- A grip for lifting a hydraulic jack out of its press for service, and for carrying it upright or lying level.
- Load: the jack with its oil, taken as 10 kg, so 100 N.
- It sits on the side of the jack's oil reservoir, a round shell of mild steel 98 mm outside with a wall of only 1.5 mm. The shell is straight from 19 to 174 mm above the jack's underside; the grip's middle belongs at 97 mm.
- The wall holds oil, so nothing may pierce it.
- Fingers need 30 mm between grip and shell.
- It stays on for good, in a damp and oily workshop.
- Yearly need: 3,000.

A bent rod is enough for 100 N, and its ends can be welded to the shell without a hole in the oil wall. S235 bends cold and welds readily to mild steel.

The rod is 6 mm thick. With the jack upright, each leg takes about 50 N at 36 mm from the shell. That gives 1.8 N m / 21.2 mm³ = 85 MPa, well under the 235 MPa at which the steel yields.

The grip's centre line stands 85 mm from the jack's axis, which leaves 33 mm for the fingers. The legs spread from 74 mm apart at the grip to 95 mm at the shell, so the tilting load pulls on two points further apart. Both corners are bent to a 10 mm radius on the centre line.

The ends are cut square. Since the legs slope by 16.6°, one edge of each end touches the shell and the other stands 1.7 mm off, a gap that the weld fills.

The part in OpenSCAD (millimetres):

```openscad
// Carrying loop. z = 0 is the grip's middle, 97 mm above the jack's underside.

$fn = 96;

SHELL_D = 98;
CARRY_WIRE = 6;
CARRY_REACH = 85;
CARRY_SPAN = 95;
CARRY_GRIP = 74;
CARRY_BEND = 10;

slope = atan2((CARRY_SPAN - CARRY_GRIP) / 2, CARRY_REACH - SHELL_D / 2);
root = SHELL_D / 2 + CARRY_WIRE / 2 * sin(slope);

// Each bend turns the rod from its arm to the upright grip.
turn = 90 - atan2((CARRY_SPAN - CARRY_GRIP) / 2, CARRY_REACH - root);
bend_x = CARRY_REACH - CARRY_BEND;
bend_z = CARRY_GRIP / 2 - CARRY_BEND * tan(turn / 2);
bend_steps = $fn / 4;

// A point of the centre line on a bend: [x, z, angle of the outward normal]
function bend_point(z, a) =
    [bend_x + CARRY_BEND * cos(a), z + CARRY_BEND * sin(a), a];

// The loop's centre line; the rod's square-cut ends touch the shell, whose axis is z.
carrying_path = concat(
    [[root, CARRY_SPAN / 2, turn]],
    [for (i = [0 : bend_steps]) bend_point(bend_z, turn * (1 - i / bend_steps))],
    [for (i = [0 : bend_steps]) bend_point(-bend_z, -turn * i / bend_steps)],
    [[root, -CARRY_SPAN / 2, -turn]]
);

// Sweeps a round rod along a path in the XZ plane.
module rod(path, d) {
    n = $fn;
    last = len(path) - 1;
    points = [
        for (p = path, j = [0 : n - 1])
            let (t = 360 * j / n, u = d / 2 * cos(t))
                [p[0] + u * cos(p[2]), d / 2 * sin(t), p[1] + u * sin(p[2])]
    ];
    sides = [
        for (i = [0 : last - 1], j = [0 : n - 1])
            let (k = (j + 1) % n)
                [i * n + j, i * n + k, (i + 1) * n + k, (i + 1) * n + j]
    ];
    ends = [
        [for (j = [0 : n - 1]) n - 1 - j],
        [for (j = [0 : n - 1]) last * n + j]
    ];
    polyhedron(points = points, faces = concat(sides, ends), convexity = 4);
}

rod(carrying_path, CARRY_WIRE);
```
